- Lug on a grapple shell that takes the push of the grip cylinder and part of the force of a timing link.
- Datum: shell pivot, x outward, y up.
- Cylinder pin: 65 mm, at (24, 97). Link pin: 65 mm, at (-33, -93).
- A keeper holds the cylinder pin. Its two M10 screws sit 40 mm outward of the pin's centre, 18 mm above and below it.
- The lug sits on a cross tube, 114.3 mm across, at (126, -14), and on a back plate that falls outward at 33 degrees, 38 mm above the tube's axis.
- Under the back plate a 19 mm rib runs outward from the tube, 33 to 52 mm from the middle, so it crosses the lug's plane. Square to the back plate, it reaches 30 mm below the tube's axis where it leaves the tube, and no lower within the lug's ring.
- The cylinder's eye is 72 mm wide, centred on the shell; this lug's inner face is 38 mm from the middle. The next part outward begins at 77 mm.
- The barrel, 146 mm across, starts 55 mm from the cylinder pin. It swings from 23 degrees below to 52 degrees above the inward horizontal.
- Load: 198 kN from the cylinder, up to about 114 kN from the link.
- 300 a year, outdoors.

Both forces have to reach the cross tube without the lug touching the barrel. I use 31.75 mm S355, cut by plasma: 198 kN on the 65 mm pin is 96 MPa of bearing pressure, and the plate welds easily.

The round at the cylinder pin has a 52 mm radius, 3 mm short of where the barrel starts, so the barrel can swing past it. Between the two pins the edge is hollowed to a 22 mm radius. With the shell shut, the barrel's corner dips into that hollow and clears it by about 4 mm.

The link pin, with no barrel near it, gets a 56 mm radius. The back is a broad curve that runs down to a foot on the back plate, 95 mm from the tube's axis, and a 14.7 mm ring runs round the tube, left open on its outer side below the back plate.

Both pin bores are finished in line after welding and have 1 mm lead-ins. Two M10 threads beside the upper one hold the pin's keeper.

The model, in FreeCAD:

```python
"""Narrow lever."""

import math
import FreeCAD as App
import Part
from FreeCAD import Vector

T32 = 31.75
LEAD_IN = 1  # chamfer of bores
WELD_GAP = 0.1  # round a piece that is welded into a cut hole
KEEPER_SCREW = 10
TUBE_AT = (126, -14)
TUBE_D = 114.3
LUG_RING = 72
BACK_SLOPE, BACK_LEVEL, BACK_END = 33, 38, 140  # back plate: fall, height over the tube's axis, outer end
EAR_MOUTH = -42
UPPER_PIN = (24, 97)
NARROW_R = 52
LEVER_HUMP = (26, -80, 198)
LEVER_FOOT = 95
LOWER_PIN = (-33, -93)
NARROW_NECK = (-20, 20, -22)  # clears the barrel
EYE_PIN = 65
KEEPER_HOLES = ((40, -18), (40, 18))
KEEPER_TURN = {"main": -6, "upper": 0, "lower": -25}
LINK_R = 56


def turn(point, angle):
    c, s = math.cos(math.radians(angle)), math.sin(math.radians(angle))
    return point[0] * c - point[1] * s, point[0] * s + point[1] * c


def step(origin, angle, along, across=0):
    x, y = turn((along, across), angle)
    return origin[0] + x, origin[1] + y


def bearing_of(a, b):
    return math.degrees(math.atan2(b[1] - a[1], b[0] - a[0]))


def belt(*rounds):
    """The face inside a belt laid anticlockwise round circles (x, y, r): r < 0 is a hollow, and no r a sharp corner."""
    rounds = [(*c, 0)[:3] for c in rounds]
    following = rounds[1:] + rounds[:1]
    normals = [bearing_of(a, b) - math.degrees(math.acos((a[2] - b[2]) / math.dist(a[:2], b[:2]))) for a, b in zip(rounds, following)]
    edges = []
    for a, b, before, after in zip(rounds, following, normals[-1:] + normals, normals):
        if a[2]:
            sweep = (after - before) % 360 - 360 * (a[2] < 0)
            edges.append(Part.Arc(*(Vector(*step(a, before + sweep * k / 2, a[2]), 0) for k in range(3))).toShape())
        edges.append(Part.LineSegment(Vector(*step(a, after, a[2]), 0), Vector(*step(b, after, b[2]), 0)).toShape())
    return Part.Face(Part.Wire(edges))


def on_back(along, across):
    return step(TUBE_AT, -BACK_SLOPE, along, across)


def keeper_holes(centre, which):
    return [step(centre, KEEPER_TURN[which], *hole) for hole in KEEPER_HOLES]


rounds = (LEVER_HUMP, (*UPPER_PIN, NARROW_R), NARROW_NECK, (*LOWER_PIN, LINK_R))
foot = LEVER_FOOT
thickness = T32
bores = [(UPPER_PIN, EYE_PIN), (LOWER_PIN, EYE_PIN)]
tapped = keeper_holes(UPPER_PIN, "upper")

up = Vector(0, 0, thickness)
lug = belt(on_back(foot, BACK_LEVEL), *rounds, (*TUBE_AT, LUG_RING)).extrude(up)
lug = lug.cut(Part.makeCylinder(TUBE_D / 2 + WELD_GAP, thickness, Vector(*TUBE_AT, 0)))
lug = lug.cut(belt(on_back(0, EAR_MOUTH), on_back(BACK_END, EAR_MOUTH), on_back(BACK_END, BACK_LEVEL + WELD_GAP), on_back(0, BACK_LEVEL + WELD_GAP)).extrude(up))
for centre, d in bores:
    lug = lug.cut(Part.makeCylinder(d / 2, thickness, Vector(*centre, 0)))
    lug = lug.cut(Part.makeCone(d / 2, d / 2 + LEAD_IN, LEAD_IN, Vector(*centre, thickness - LEAD_IN)))
for centre in tapped:  # for the pins' keepers
    lug = lug.cut(Part.makeCylinder(KEEPER_SCREW / 2, thickness, Vector(*centre, 0)))

result = lug
Part.show(result)
```
